So that the pilot can see a small drone in dim light, a lamp shines down through each arm's floor, and this piece closes the window and carries the lamp. The floor is 1 mm thick and flat for about 4.5 mm across, with a round-ended window of 7.2 x 2.6 mm; from the window's middle, cross ribs stand 5.0 mm away on one side and 5.6 mm on the other. The LED measures 3.5 x 2.8 x 0.8 mm and lies on the inner face, below motor leads that run 1.85 mm above the floor; the outside sees knocks on landing, and 200,000 are needed a year.

The piece must pass light and survive knocks, so it is clear PC, injection moulded, dropped in from inside the arm.

A 7.0 x 2.4 mm body fills the window with 0.1 mm of play all round. It runs through the 1 mm floor and stands 0.4 mm out, where its edge is fully rounded so that it doesn't catch.

A flange of 9.4 x 3.2 mm rests on the floor inside. It overlaps the window by 1.1 mm at each end and 0.3 mm along the sides, which stops the lens from being pushed out and gives the glue a seat. The flange is 1.0 mm thick: with the 0.8 mm LED on it the stack is 1.8 mm, just under the leads. Its flat top takes the LED directly.

The model, in build123d:

```python
"""Lamp lens."""

from build123d import *

WALL = 1.0
LENS_L = 7.0
LENS_W = 2.4
LENS_PROUD = 0.4
LENS_FLANGE = (9.4, 3.2, 1.0)

with BuildPart() as lens:
    with BuildSketch():
        SlotOverall(LENS_L, LENS_W)
    extrude(amount=-WALL - LENS_PROUD)
    fillet(lens.edges().group_by(Axis.Z)[0], LENS_PROUD)
    with BuildSketch():
        RectangleRounded(*LENS_FLANGE[:2], 1)
    extrude(amount=LENS_FLANGE[2])

result = lens.part
```
